A camera rail hangs under a quadcopter, and the motors' vibration must not reach it. We want a soft part between the rail and its hanger.

The rail is a 10 mm tube with a 0.5 mm chamfer on its end; it is pushed through lengthwise by hand after the soft part is in place. The hanger has a plain 14 mm hole, 7 mm long, in a 22 mm round body. The soft part goes in from one side and must stay there while the rail is pushed through, or drawn out for service.

It should also keep the rail from creeping lengthwise: aim for about 30 N of drag. A hard landing presses the rail sideways into it with 123 N. Sun, rain and cold are normal. 12,000 a year.

EPDM stands sun and weather, and compression moulding suits a small round part that can be stripped off its core.

Inside a rigid 14 mm hole, squeezed rubber has nowhere to go and turns stiff. So the waist is 10.1 mm, just over the rail, and leaves a 1.95 mm wall unsqueezed. The grip comes from a lip in each end, 9.5 mm in bore and 1.5 mm long. Both lips lie outside the hanger, where the rubber can swell. I expect about 15 N from each, to be tested. Chamfers of 0.5 mm lead the rail in.

A flange, 20 mm across and 2 mm thick, stops the ring on one face of the hanger. On the other a bead stands 0.8 mm proud and snaps out behind it; its tail tapers to 13 mm to enter the hole. The 123 N spread over 10 by 7 mm is 1.8 MPa.

The model, in build123d:

```python
"""Rubber ring. Pushed into the hanger from outside, until the bead snaps out behind it."""

from build123d import *

RAIL_D = 10
HANGER_W = 7
HANGER_BORE = 14
RING_D, RING_FLANGE = 20, 2
RING_BEAD = 0.8  # behind the hanger
RING_GRIP, RING_LIP_L = 0.5, 1.5  # a lip in each end is so much under the rail; it is free to swell, and grips with about 15 N
RING_PLAY, RING_WAIST_L = 0.1, 6  # inside the hanger the rubber isn't squeezed


def about_x(points):
    """A closed outline from its half at +y."""
    return [*points, *((x, -y) for x, y in reversed(points) if y)]


def nearest(sketch, points):
    return [sketch.vertices().sort_by_distance((x, y, 0))[0] for x, y in points]


RING_L = HANGER_W + 2 * RING_FLANGE

end, seat, lip = RING_L / 2, HANGER_BORE / 2, (RAIL_D - RING_GRIP) / 2
bore = [((RAIL_D + RING_PLAY) / 2, RING_WAIST_L / 2), (lip, end - RING_LIP_L), (lip, end)]
with BuildPart() as ring:
    with BuildSketch(Plane.XZ) as section:
        Polygon(*about_x(bore[::-1]), (seat - 0.5, -end), (seat + RING_BEAD, -HANGER_W / 2 - 0.5), (seat + RING_BEAD, -HANGER_W / 2),
                (seat, -HANGER_W / 2), (seat, HANGER_W / 2), (RING_D / 2, HANGER_W / 2), (RING_D / 2, end), align=None)
        fillet(nearest(section, [(RING_D / 2, end)]), 0.75 * RING_FLANGE)
        chamfer(nearest(section, about_x([(lip, end)])), 0.5)
    revolve(axis=Axis.Z)

result = ring.part
```
